The focusing lens of a handheld laser welding head sits in a drawer that drops into the barrel from above. Positions are in mm, from the beam axis and from the slot's front wall.

The slot is 10.2 long and 25.2 wide with 2.6 corner radii. Its floor lies 9.8 below the axis, or 11.5 within ±6.5, and its mouth 13.5 above, with a 0.6 chamfer round it to let the seal in. A rubber ring of 1 mm cord round the drawer must keep dust out.

Above the mouth there is room for a lid up to 15 above the axis, from 4.5 ahead of the front wall to 23.7 behind it. Two M2.5 threads wait 21.3 behind it, at ±11.8.

The lens is 20 in diameter and 4 thick where its 0.5 washer bears. An M21 × 0.5 ring, 3 long, holds it from behind. The beam needs 14 clear.

Service staff must be able to pull the drawer against its seal. Annual quantity: 1,500.

Lid and lens carrier are one piece, so there is no joint to leak or shift the lens. It is milled from 6061-T6, the seat is turned, and the whole is anodised.

The carrier is 10 mm thick. A 1.5 mm lip, 4 mm of lens, the 0.5 mm washer and the 3 mm ring add up to 9 mm, so the ring stays below the surface. The lip's bore is 17 mm, clear of the 14 mm the beam needs, and the lens seat is 20.1 mm.

The M21 thread reaches 10.5 mm below the axis, but the carrier's sides end at 9.7 mm. A foot in the middle follows the slot's deeper floor to 11.4 mm, so the thread does not break through there. At the back face it nicks the carrier's rounded corners, but only over the last 0.07 mm, and the ring lies 1 mm deep.

A groove 0.7 mm deep runs round the neck. With 0.1 mm of play, the 1 mm cord sits in 0.8 mm, a squeeze of 20%. A blind M2.5 thread in the lid takes one of the lid screws as a handle.

CAD program (build123d, mm):

```python
"""Lens drawer.

x runs back from the drawer's front face, which lies 0.1 behind the slot's front wall; z runs up from the beam axis.
FOCUS.x, LID_SEAM, LID_END and LID_SCREW_X count from a point on the axis 36 behind that face.
"""

from collections import namedtuple
from math import radians, tan
from build123d import *

TOP = 15
SEAT_D = 20.1
RING_BORE = 17
RING_THREAD = (21, 0.5)
LID_T = 1.5
LID_HALF = 14
LID_SEAM = -40.5
LID_END = -12.5
LID_Z = TOP - LID_T
LID_SCREW_X = -14.8
LID_SCREW_YS = (-11.8, 11.8)
DRAWER_HALF = 12.5
SLOT_FLOOR = -11.5
SLOT_R = 2.6
PLAY = 0.1
STEP_Z, STEP_HALF = -9.8, 6.5  # outside this half width the slot's floor steps up to STEP_Z
NECK_Z = 12.15
NECK_W = 1.3
NECK_T = 0.7
INSERT_D = 5
Drawer = namedtuple("Drawer", "x thick lip bore")  # front face, thickness, the lip that the lens lies on, the lip's bore
FOCUS = Drawer(-36, 10, 1.5, RING_BORE)
Z = Vector(0, 0, 1)
PITCH = {2: 0.4, 2.5: 0.45, 3: 0.5, 4: 0.7, INSERT_D: 0.5, 6: 1}
Outline = namedtuple("Outline", "plane corners start end")  # corners (a, b, radius), extruded from start to end
Holes = namedtuple("Holes", "spots way d depth kind", defaults=["drill"])  # drill, flat, bore, ream, tap, flat tap, sink
Thread = namedtuple("Thread", "male d pitch start end")


def box(a0, a1, b0, b1, radius=0):
    return [(a0, b0, radius), (a1, b0, radius), (a1, b1, radius), (a0, b1, radius)]


def sketch_of(outline):
    with BuildSketch(outline.plane.offset(outline.start), mode=Mode.PRIVATE) as sketch:
        Polygon(*[c[:2] for c in outline.corners], align=None)
        for a, b, radius in outline.corners:
            if radius:
                fillet(sketch.vertices().sort_by_distance((a, b, 0))[0], radius)
    return sketch.sketch


def pad(outline, mode=Mode.ADD):
    extrude(sketch_of(outline), outline.end - outline.start, dir=outline.plane.z_dir, mode=mode)


def spin(points, plane=Plane.XY, mode=Mode.ADD):
    """Revolves (x, diameter) points about the plane's x axis."""
    with BuildSketch(plane, mode=Mode.PRIVATE) as sketch:
        Polygon(*[(x, d / 2) for x, d in points], align=None)
    revolve(sketch.sketch, Axis(plane.origin, plane.x_dir), mode=mode)


def pilot(holes):
    """Diameter and depth of the drill that goes before a tap or reamer."""
    if "tap" in holes.kind:
        return holes.d - PITCH[holes.d], holes.depth + 1.8 * PITCH[holes.d]
    if holes.kind == "ream":
        return round(holes.d - 0.2, 1), holes.depth + 0.6
    return holes.d, holes.depth


def drill(*groups):
    for holes in groups:
        core, deep = pilot(holes)
        point = 0 if holes.kind in ("flat", "flat tap", "bore") else core / 2 * tan(radians(20))
        mouth = [(0, holes.d), (holes.depth, holes.d)]
        if holes.kind == "sink":
            mouth = [(0, holes.d + 2.3), (1.15, holes.d), (deep, holes.d)]
        steps = mouth + ([(holes.depth, core), (deep, core)] if core < holes.d else [])
        for p in holes.spots:
            plane = Plane(p, x_dir=holes.way, z_dir=Plane(p, z_dir=holes.way).x_dir)
            spin([(0, 0), *steps, (deep + point, 0)], plane, Mode.SUBTRACT)


def drawer_carrier(drawer):
    return Outline(Plane.XY, box(0, drawer.thick, -DRAWER_HALF, DRAWER_HALF, SLOT_R), STEP_Z + PLAY, LID_Z)


def drawer_foot(drawer):
    return Outline(Plane.XY, box(0, drawer.thick, 2 * PLAY - STEP_HALF, STEP_HALF - 2 * PLAY, SLOT_R), SLOT_FLOOR + PLAY, STEP_Z + PLAY)


def drawer_neck(drawer, inset=NECK_T):
    corners = box(inset, drawer.thick - inset, inset - DRAWER_HALF, DRAWER_HALF - inset, SLOT_R - inset)
    return Outline(Plane.XY, corners, NECK_Z - NECK_W / 2, NECK_Z + NECK_W / 2)


def drawer_seat(drawer):
    return [(0, drawer.bore), (drawer.lip, drawer.bore), (drawer.lip, SEAT_D)]


def build_drawer(drawer, lid, seat, holes):
    neck = drawer_neck(drawer)
    for outline in (drawer_foot(drawer), drawer_carrier(drawer)._replace(end=neck.start), neck, drawer_carrier(drawer)._replace(start=neck.end), lid):
        pad(outline)
    spin([(0, 0), *seat, (drawer.thick, 0)], mode=Mode.SUBTRACT)
    drill(*holes.values())


FOCUS_THREAD = Thread(False, *RING_THREAD, FOCUS.thick, FOCUS.lip + 3.2)
FOCUS_SEAT = [*drawer_seat(FOCUS), (FOCUS_THREAD.end - 0.8, SEAT_D), (FOCUS_THREAD.end - 0.8, 20.5), (FOCUS_THREAD.end, 20.5),
              (FOCUS_THREAD.end, FOCUS_THREAD.d), (FOCUS.thick, FOCUS_THREAD.d)]
FOCUS_LID = Outline(Plane.XY, box(LID_SEAM + 0.1 - FOCUS.x, LID_END - FOCUS.x, -LID_HALF, LID_HALF, 1), LID_Z, TOP)
FOCUS_LID_HOLES = {
    "lid screws": Holes([(LID_SCREW_X - FOCUS.x, y, TOP) for y in LID_SCREW_YS], -Z, 2.7, LID_T + 0.5),
    "pull thread": Holes([(2.9, 0, TOP)], -Z, 2.5, 3.2, "flat tap")}  # a lid screw goes in here to draw the drawer out

with BuildPart() as drawer:
    build_drawer(FOCUS, FOCUS_LID, FOCUS_SEAT, FOCUS_LID_HOLES)

result = drawer.part
```
